The turning side of a robot joint's gear must carry the next link, with up to 217 N m. Measured from the gear's front face, its 85 mm circular spline lies behind, with sixteen M4 clearance holes on a 77 mm circle over threads in the bearing ring; fixed screw heads on a 102 mm circle end 6 mm behind. The next link has a 105 mm socket whose shoulder lies 9 mm ahead, sixteen countersunk radial M3 holes at 1 mm ahead, and a 3.1 mm dowel hole at 49.7 mm radius. In the middle a 22 mm motor shaft ends 3.3 mm ahead in a 22 x 28 x 4 mm seal, and a 19 mm cable tube, which widens to 20.05 mm at its press seat, must be held and turn along; grease must stay in, and the cables need a tie point. The link is taken off for repairs.

I turn one disc from 7075-T6. Its radial M3 threads are only 6.8 mm deep and are reopened at each repair, so the harder alloy is worth having.

A 4 mm skirt reaches back over the spline and centres on it, staying 2 mm clear of the fixed screw heads. The outside is the spigot, 0.04 mm smaller than the socket. Sixteen M3 at that radius share 217 N m at about 260 N each. The sixteen M4 heads sink into counterbores, so that no cable rubs on them.

Grease is held twice: the shaft's seal sits in a 28 mm bore, and an O-ring groove lies inside the screw circle, so no screw hole passes it by. A small hub in front gives the cable tube a 9 mm long press seat. A 3 mm dowel hole clocks the link, and a blind hole takes the cable tie's mount.

The part in CadQuery (millimetres):

```python
"""Large output flange. The gear's front face lies at z = 73, and ahead is +z."""

import cadquery as cq

PILOT_PLAY = 0.02
SEAM_PLAY = 0.02
SLIDE_RING = 0.5
PIN = 3
PIN_LENGTH = 8
PIN_GRIP = 0.02
TIE_PEG = 3
TIE_DEPTH = 4
PITCH = {2: 0.4, 2.5: 0.45, 3: 0.5, 4: 0.7, 6: 1, 8: 1.25}
TAP_DRILL = {2.5: 2.05, 3: 2.5, 4: 3.3, 6: 5, 8: 6.8}
CLEARANCE = {2.5: 2.9, 3: 3.4, 4: 4.5, 6: 6.6, 8: 9}


class Large:
    """Base, shoulder and elbow joint. z runs along the motor toward the output, x along the branch."""
    front, band = 70, 7.5
    collar_r, socket_r = 56.5, 52.5
    screw, seam_screws, seam_screw_length = 3, 16, 10
    gear_face = 73
    spline_r = 42.5
    gear_screw = 4
    flange_top, flange_seat, flange_circle_r, flange_screws = 82, 77.5, 38.5, 16
    o_ring, cord, groove_width, groove_depth = 66, 1.5, 2.381, 1.18
    nose_r = 11
    seal_width = 4
    tube_r = 9.5
    tie_r = 30

    next_face = front + SLIDE_RING + band
    seam_z = (front + next_face) / 2
    spigot_r = socket_r - SEAM_PLAY
    skirt = gear_face - 4
    nose_seat_r, nose_floor, flange_hub = nose_r + 3, gear_face + seal_width, flange_top + seal_width
    groove_r = (o_ring + cord) / 2
    pin_r = socket_r - 2.8


s = Large

seam_thread = s.seam_screw_length - (s.collar_r - s.socket_r) + 0.8
pilot_r = s.spline_r + PILOT_PLAY
hub_r = s.nose_seat_r + 1
bore_r = s.tube_r + 0.5

outside = [
    (s.spigot_r - 0.3, s.skirt), (s.spigot_r, s.skirt + 0.3),
    (s.spigot_r, s.flange_top - 0.5), (s.spigot_r - 0.5, s.flange_top),
    (hub_r, s.flange_top),
    (hub_r, s.flange_hub - 0.5), (hub_r - 0.5, s.flange_hub),
]
inside = [
    (pilot_r + 0.4, s.skirt), (pilot_r, s.skirt + 0.4),
    (pilot_r, s.gear_face),
    (s.nose_seat_r + 0.3, s.gear_face), (s.nose_seat_r, s.gear_face + 0.3),
    (s.nose_seat_r, s.nose_floor),
    (bore_r, s.nose_floor),
    (bore_r, s.flange_hub - 0.4), (bore_r + 0.4, s.flange_hub),
]
flange = cq.Workplane("XZ").polyline(outside + inside[::-1]).close().revolve(360, (0, 0, 0), (0, 1, 0))

# The O-ring lies inside the screws, so that no hole passes it by.
groove = (
    cq.Workplane("XY", origin=(0, 0, s.gear_face))
    .circle(s.groove_r + s.groove_width / 2)
    .circle(s.groove_r - s.groove_width / 2)
    .extrude(s.groove_depth)
)
flange = flange.cut(groove)

top = cq.Workplane("XY", origin=(0, 0, s.flange_top))
flange = (
    flange.copyWorkplane(top)
    .polarArray(s.flange_circle_r, 180 / s.flange_screws, 360, s.flange_screws)
    .cboreHole(CLEARANCE[s.gear_screw], 2 * s.gear_screw, s.flange_top - s.flange_seat)
)

seam = cq.Workplane("YZ", origin=(s.spigot_r, 0, s.seam_z))
thread = seam.circle(s.screw / 2).extrude(-seam_thread).union(
    seam.circle(TAP_DRILL[s.screw] / 2).extrude(-(seam_thread + 2 * PITCH[s.screw]))
)
for k in range(s.seam_screws):
    flange = flange.cut(thread.rotate((0, 0, 0), (0, 0, 1), (k + 0.5) * 360 / s.seam_screws))

# The dowel in a spigot's end face, which clocks the seam before the screws go in.
flange = flange.copyWorkplane(top).pushPoints([(s.pin_r, 0)]).hole(PIN - PIN_GRIP, PIN_LENGTH / 2)
flange = flange.copyWorkplane(top).pushPoints([(0, s.tie_r)]).hole(TIE_PEG, TIE_DEPTH + 0.3)

result = flange
```
